This part closes the top of a quadcopter's centre frame. Datum: aircraft centre, x right, y aft. Everything below meets it in one plane.

- Two batteries, together 151 x 155 mm, lift out through its middle. Their tray, 154.8 x 158.8 mm, goes in the same way, and its corners stand up through the plate.
- Arm clamps at (±64.4, ±194) and (±33.3, ±176): two M4 each, 39 apart, square to arms lying 30° off x; up to 480 N per clamp.
- Walls tapped M3: at x = ±83, y = 0, ±85, ±140; at y = ±85, x = 0, ±76.
- Leg blocks: M5 at (0, ±146), up to 900 N sideways.
- On top it offers M3 threads for cowls at (±72, ±103) and for a circuit board, 4.5 mm higher, at (±37, 89) and (±37, 153).
- Four rubber dampers, grooved for 8 mm holes in 1.5 mm sheet, at (±32, -102) and (±32, -146).
- Plugs and leads pass near (±54, ±119).
- Shell inside: 210 x 470 mm. Outdoors. 80 a year.

The dampers' grooves set 1.5 mm sheet. I take 6061-T6 because it is soft enough for clinch nuts and standoffs to press in, which gives the M3 threads that sheet this thin can't hold. At the leg blocks, 900 N on an M5 screw in 1.5 mm is 120 MPa of bearing pressure, which the alloy stands.

The outline is laser-cut, 194 x 442 mm, and narrows towards both ends. The battery opening is 157 x 161 mm, all round 3 mm clear of the batteries and 1.1 mm clear of their tray. Amidships that leaves a strip 18.5 mm wide on each side, and the side walls run along under it, so they stiffen the plate where it is weakest.

Four windows of 25 x 44 mm, with rounded corners, let plugs and leads through; two more, 36 x 28 mm, lie between them. The eight clinch holes are drilled to 4.2 mm after cutting, as the clinch parts need a true hole. Black anodising protects it outdoors.

CAD program (FreeCAD, mm):

```python
"""Upper plate."""

import math
import FreeCAD as App
import Part
from FreeCAD import Vector

MOTOR_XY = 371
ARM_SWEEP = 30  # between an arm and the cross axis
CLEAR = {2: 2.4, 2.2: 2.6, 2.5: 2.9, 2.9: 3.4, 3: 3.4, 4: 4.5, 5: 5.5}  # clearance holes
CLINCH_HOLE = 4.2
ROOT_STATIONS = (354, 390)
CLAMP_SCREWS = 39
PLATE_T = 1.5
PLATE_EDGE = [(97, 50, 60), (91, 100, 80), (87.5, 144, 30), (80, 177, 12), (56, 221, 8), (18, 221, 4), (10, 211, 4)]  # one quarter: x, y, radius
SIDE_X, SIDE_END, CROSS_Y, CROSS_END = 83, 140, 85, 76  # the walls' middle planes, and their last screws
PLUG_WINDOW = (53.5, 119)
WELL_W, WELL_L = 157, 161
HUB_Y = 121
HUB_HOLES = (74, 64)
CONTROLLER_Y = -124
CONTROLLER_DAMPERS = (32, 22)
DAMPER_HOLE = 8
COWL_SCREW = (72, 103)
STRUT_Y = 146


def corners(x, y, about=(0, 0)):
    return list(dict.fromkeys((about[0] + i * x, about[1] + j * y) for i, j in ((1, -1), (1, 1), (-1, 1), (-1, -1))))


def holes(points, d):
    return [Part.Face(Part.Wire(Part.makeCircle(d / 2, Vector(x, y, 0)))) for x, y in points]


def windows(points, w, h, r=5):
    return [rounded_polygon([(x, y, r) for x, y in corners(w / 2, h / 2, point)]) for point in points]


def bend_at(before, corner, after, radius):
    """Start, middle and end of the arc that rounds a corner."""
    u, v = (before - corner).normalize(), (after - corner).normalize()
    half = u.getAngle(v) / 2
    reach = radius / math.tan(half)
    return corner + u * reach, corner + (u + v).normalize() * (radius / math.sin(half) - radius), corner + v * reach


def rounded_line(points):
    """Lines through (x, y, corner radius)."""
    at = [Vector(p[0], p[1], 0) for p in points]
    turns = [bend_at(at[k - 1], at[k], at[(k + 1) % len(at)], p[2]) for k, p in enumerate(points)]
    edges = []
    for k, turn in enumerate(turns):
        edges.append(Part.Arc(*turn).toShape())
        edges.append(Part.LineSegment(turn[-1], turns[(k + 1) % len(turns)][0]).toShape())
    return Part.Wire(edges)


def rounded_polygon(points):
    return Part.Face(rounded_line(points))


SIDES = [(1, -1), (1, 1), (-1, 1), (-1, -1)]  # front right, rear right, rear left, front left
HEADINGS = [-ARM_SWEEP, ARM_SWEEP, 180 - ARM_SWEEP, 180 + ARM_SWEEP]
ARMS = [App.Placement(Vector(i * MOTOR_XY, j * MOTOR_XY, 0), App.Rotation(Vector(0, 0, 1), a)) for (i, j), a in zip(SIDES, HEADINGS)]  # on the arm plane, x outward
ENDS = [180, 0]  # front, rear


def on_arms(points):
    return [tuple(arm.multVec(Vector(x, y, 0)))[:2] for arm in ARMS for x, y in points]


def clamp_screws(stations):
    return [(-s, v * CLAMP_SCREWS / 2) for s in stations for v in (-1, 1)]


def wall_screws(side, reach, *beyond):
    """Along a wall's upper (1) or lower (-1) edge: at the joints of its lattice, and at its posts."""
    right = [reach / 2] * (side < 0) + [reach, *beyond]
    return [-u for u in right[::-1]] + [0] * (side > 0) + right


ROOT_SCREWS = on_arms(clamp_screws(ROOT_STATIONS))
SIDE_SCREWS, CROSS_SCREWS = ({side: wall_screws(side, *posts) for side in (-1, 1)} for posts in ((CROSS_Y, SIDE_END), (CROSS_END,)))
WALL_SCREWS = {side: [(i * SIDE_X, u) for i in (1, -1) for u in SIDE_SCREWS[side]] + [(u, j * CROSS_Y) for j in (-1, 1) for u in CROSS_SCREWS[side]] for side in (-1, 1)}
HORNS = corners(0, STRUT_Y)
HUB_SCREWS = corners(HUB_HOLES[0] / 2, HUB_HOLES[1] / 2, (0, HUB_Y))


def plate_outline():
    right = [(x, -y, r) for x, y, r in PLATE_EDGE[::-1]] + PLATE_EDGE
    outline = rounded_polygon(right + [(-x, y, r) for x, y, r in right[::-1]])
    notch = rounded_polygon([(0, 166, 4), (26, 207, 4), (0, 203, 20), (-26, 207, 4)])
    notches = [notch.rotated(Vector(0, 0, 0), Vector(0, 0, 1), end) for end in ENDS]
    return outline.cut(holes(ROOT_SCREWS, CLEAR[4]) + notches)


openings = windows([(0, 0)], WELL_W, WELL_L, 2)
openings += holes(corners(*COWL_SCREW) + HUB_SCREWS, CLINCH_HOLE)
openings += holes(WALL_SCREWS[1], CLEAR[3])
openings += holes(HORNS, CLEAR[5])
openings += holes(corners(*CONTROLLER_DAMPERS, (0, CONTROLLER_Y)), DAMPER_HOLE)
openings += windows(corners(*PLUG_WINDOW), 25, 44)
openings += windows(corners(0, 112), 36, 28, 12)
plate = plate_outline().cut(openings).Faces[0].extrude(Vector(0, 0, PLATE_T))

result = plate
Part.show(result)
```
